- The rotating floor of a robot arm, between the servo that turns it and the bracket that holds the shoulder.
- Datum: the turning axis; x to the right, y to the rear.
- Below, centre: a round servo horn of 24 mm with screw pilots on an 8.4 mm radius. The head of its own screw, 5 mm across, stands 1.3 mm above its face.
- Below, further out: five fixed plastic pads, 6.4 mm across, on a 26 mm radius. They slide on this part.
- Above: a metal bracket with 4-40 threads at (−34, −8), (−34, 22) and (−2, 38). Its floor ends at x = 3.3. No. 2 tapping screws come down through it at (0, ±8.4) and (−8.4, 0) into the horn.
- Load: 0.9 N m of tilt, 38 N of pull at the horn, 0.54 N m of torque.
- 500 a year, indoors.

The underside has to be a smooth track for the pads, so I use 3.2 mm polycarbonate sheet with its surface left as supplied, and only rout its outline and drill its holes. A laser would char polycarbonate of this thickness and give off harmful fumes.

Three 2.4 mm holes let the tapping screws clamp bracket, turntable and horn into one stack. The horn's fourth pilot lies at x = 8.4, beyond the bracket, and is not used. The two screws in line with the axis take most of the pull, up to 19 N each. A 6.3 mm centre hole clears the head of the horn's screw, so the sheet lies flat on the horn.

The bracket's screws come from below through 3.1 mm holes. All three lie at least 34.9 mm out, so their heads pass 3 mm outside the pads. At 89 mm diameter, 2.4 mm remains outside the farthest hole.

The model, in OpenSCAD:

```openscad
// Turntable.

$fn = 96;

T = 3.2; // 1/8 inch polycarbonate
CLEAR = 3.1; // clearance hole for 4-40
TAPPING_CLEAR = 2.4;
HORN_R = 8.4;
HORN_HOLE = 6.3; // gives way to the head of the horn's screw
TABLE_D = 89.0;
FLOOR_HOLES = [[-34.0, -8.0], [-34.0, 22.0], [-2.0, 38.0]]; // their screws' heads pass outside the glides
TABLE_HORN_HOLES = [[0, -HORN_R], [0, HORN_R], [-HORN_R, 0]];

// Round cut-outs, as a sketch to subtract.
module holes(points, d) {
    for (p = points)
        translate(p)
            circle(d = d);
}

linear_extrude(height = T)
    difference() {
        circle(d = TABLE_D, $fn = 256);
        circle(d = HORN_HOLE);
        holes(TABLE_HORN_HOLES, TAPPING_CLEAR);
        holes(FLOOR_HOLES, CLEAR);
    }
```
